This is the rod of the hydraulic cylinder that raises an underwater arm. It joins a piston to an end eye and slides through a guide bush, a seal and a wiper, all of 22 mm bore.

- Datum: the piston's seat. The eye's face lies 216 mm from it.
- Piston: a 22 mm socket, 8 mm deep above the seat. Below the seat, a 16.2 mm counterbore 3.5 mm deep, then M16 × 1.5 to a depth of 21 mm. An M4 locking screw, of 316 stainless with a cone point like the eye's, comes in sideways 4 mm above the seat.
- Eye: the same counterbore and thread from its face, with a 14.5 mm drilling to 24.7 mm. An M4 locking screw comes in sideways at 21.5 mm and must not bear on thread.
- Load: 51.7 kN push, 43.7 kN pull. Fully out, the cylinder is 529 mm from pin to pin.
- Neither joint may work loose.
- Sea water outside, with zinc anodes near by; oil inside.
- Six a year.

Push decides the diameter. If the whole 529 mm were rod of 21.86 mm, it would buckle at π² × 200,000 × 11,200 / 529² = 79 kN, half as much again as the load.

I choose 420 stainless at 32 HRC, with a yield of 725 MPa. Harder steel could crack from the hydrogen that anodes produce. The ends are turned and threaded, and the 216 mm between the shoulders is ground to 21.86 mm. Hard chrome of 0.05 mm then brings it to 21.96 mm, a running fit in the bush, and it is polished for the seal.

Both ends have M16 × 1.5 threads up to a square shoulder. Each joint is drawn to 55 kN, more than the pull, so it never opens; the thread then sees 55,000 / 167 = 329 MPa. The threads run out without an undercut, which would be the weakest section.

Beyond the eye's thread stands a plain 13 mm tip, 5 mm long, for the locking screw to bear on. The piston's screw bears on the chromed rod. On a plain surface neither could bite: 316 stainless is softer than the rod, and far softer than chrome. So each point sits in a 90° spot of its own shape, 3 mm wide and 1.5 mm deep, and would have to shear before the joint could unscrew. Each spot is cut through its M4 hole with a 3 mm carbide spotting drill once the joint is drawn up, so it lies wherever the thread has brought that hole. The piston's spot takes about 2 mm² of the rod's 375, so the thread stays the weakest section.

CAD program (build123d, mm):

```python
"""Shoulder rod."""

from dataclasses import dataclass
from build123d import *

RUN = 0.04  # off the shaft of a running fit
LEAD = 0.5
CHROME = 0.05  # thickness: rods are drawn as they are ground, before plating
TAIL = 44
CAP_SPIGOT = 7
GLAND_SPIGOT = 25
ROD = 22
EYE_L = 46
ROD_THREAD = 16
ROD_END = 19
ROD_TIP = (13, 5)
SPOT = 1.5  # depth of the 90 degree spot under a locking screw's point
PISTON_NOSE = (42, 10)
PISTON_PILOT = 8
PISTON_BACK, PISTON_FRONT = CAP_SPIGOT + 2, GLAND_SPIGOT + 1  # how near it comes to the barrel's ends


@dataclass(frozen=True)
class Barrel:
    """A cylinder's square body, and the length of its piston."""

    length: float
    piston: float

    stroke = property(lambda b: b.length - PISTON_BACK - b.piston - PISTON_FRONT)


ELBOW_BARREL, SHOULDER_BARREL = Barrel(168, 23), Barrel(247, 35)
BARRELS = {"Elbow": ELBOW_BARREL, "Shoulder": SHOULDER_BARREL}
RODS = {"Short": ("Elbow", 291), "Long": ("Elbow", 330), "Shoulder": ("Shoulder", 352)}  # its barrel; pin to pin, retracted


def outline(*points):
    """A flat figure through corners (x, y) or (x, y, radius)."""
    with BuildSketch() as figure:
        Polygon(*[p[:2] for p in points], align=None)
        for p in points:
            if len(p) > 2:
                fillet(figure.vertices().sort_by_distance((*p[:2], 0))[0], p[2])
    return figure.sketch


def half_section(*points):
    """The half section of a round piece through corners (diameter, z) or (diameter, z, chamfer)."""
    corners = []
    for before, p, after in zip([points[-1], *points], points, [*points[1:], points[0]]):
        here = Vector(p[0] / 2, p[1])
        corners += [here + (Vector(q[0] / 2, q[1]) - here).normalized() * p[2] for q in (before, after)] if len(p) > 2 else [here]
    return Plane.XZ * outline(*[(c.X, c.Y) for c in corners])


def rod_foot(b):
    """Where the rod's shoulder bears in the piston."""
    return b.piston + PISTON_NOSE[1] - PISTON_PILOT


def under_chrome(d):
    return d - RUN - 2 * CHROME


def rod_length(name):
    size, shut = RODS[name]
    return shut - EYE_L - TAIL - PISTON_BACK - rod_foot(BARRELS[size])


name = "Shoulder"

length, d, (tip, long) = rod_length(name), under_chrome(ROD), ROD_TIP
with BuildPart() as bar:
    revolve(half_section((0, -ROD_END), (ROD_THREAD, -ROD_END, 1.2), (ROD_THREAD, 0), (d, 0, 0.3), (d, length, 0.3), (ROD_THREAD, length), (ROD_THREAD, length + ROD_END - (ROD_THREAD - tip) / 2),
                         (tip, length + ROD_END), (tip, length + ROD_END + long, LEAD), (0, length + ROD_END + long)), Axis.Z)
    with Locations((d / 2, 0, PISTON_PILOT / 2), (tip / 2, 0, length + ROD_END + long / 2)):  # cut through the screws' holes once the joints are drawn up, at whatever angle these lie
        Cone(2 * SPOT, 0, 2 * SPOT, rotation=(0, -90, 0), mode=Mode.SUBTRACT)

result = bar.part
```
